Behind the wall of a robot bar, drinks are dispensed in two wide recesses. This part forms the sides and back of one. Datum: the wall's rear face, and the frame's underside as height zero.
- Wall opening: 862 wide, from height 265 to 662.
- It slides in from behind between two steel posts, 1,030 apart and 120 deep. M5 threads in both posts, 60 behind the wall, at heights 330 and 600.
- The gap to the posts is packed with washers, nominally 2 mm a side.
- A sloping floor, its underside between heights 252 and 235, and a flat ceiling are welded to it afterwards.
- Nozzles hang 103 mm behind the wall and need room for a cup or shaker.
- Juice, syrup, spirits and cleaning agents.
- 60 a year.

Acid juice and daily cleaning call for stainless steel, and a wet recess should have few seams. I fold sides and back from one sheet of 1.5 mm 304, so the upright corners are bends of 2 mm inside radius, not welds.

It is 1,026 mm wide, which leaves the 2 mm for packers at each post. That is also over 80 mm wider on each side than the wall's opening, so guests see no front edge. From height 230 to 680 it reaches past the opening above and below, where ceiling and floor join it. At 190 mm deep it leaves 85 mm behind the nozzles' axis.

Two holes in each side meet the threads in the posts. They are 6.6 mm for M5 screws, so the welded lining can be shifted by 0.8 mm before it is tightened.

CAD program (CadQuery, mm):

```python
"""Recess liner. Origin: the middle of its lower front edge, on the wall's rear face at height 230; y runs back from the wall."""

import cadquery as cq

CLEAR = {3: 3.4, 4: 4.5, 5: 5.5, 6: 6.6, 8: 9, 10: 11}
RAIL = 60
POSTS, POST_DEPTH = (-1290, -200, 200, 1290), 120  # the posts' middles along the bar, and their depth
LINER_DEPTH, LINER_T, LINER_Z = 190, 1.5, (230, 680)
LINER_SCREWS, PACKER = (330, 600), 2

POST_SPAN = POSTS[3] - POSTS[2]


def folded(width, depth, t, radius, height):
    """A sheet whose ends are folded toward y = 0."""
    outer = (
        cq.Workplane("XY")
        .box(width, depth, height, centered=(True, False, False))
        .edges("|Z and >Y")
        .fillet(radius + t)
    )
    inner = (
        cq.Workplane("XY")
        .box(width - 2 * t, depth - t, height, centered=(True, False, False))
        .edges("|Z and >Y")
        .fillet(radius)
    )
    return outer.cut(inner)


LINERS = {"recess": POST_SPAN - RAIL - 2 * PACKER, "niche": POSTS[2] - POSTS[1] - RAIL - 2 * PACKER}
LINER_BEND = 2
width = LINERS["recess"]

sheet = folded(width, LINER_DEPTH, LINER_T, LINER_BEND, LINER_Z[1] - LINER_Z[0])
screws = (
    cq.Workplane("YZ", origin=(-width / 2, 0, 0))
    .pushPoints([(POST_DEPTH / 2, z - LINER_Z[0]) for z in LINER_SCREWS])
    .circle(CLEAR[6] / 2)
    .extrude(width)
)

result = sheet.cut(screws)
```
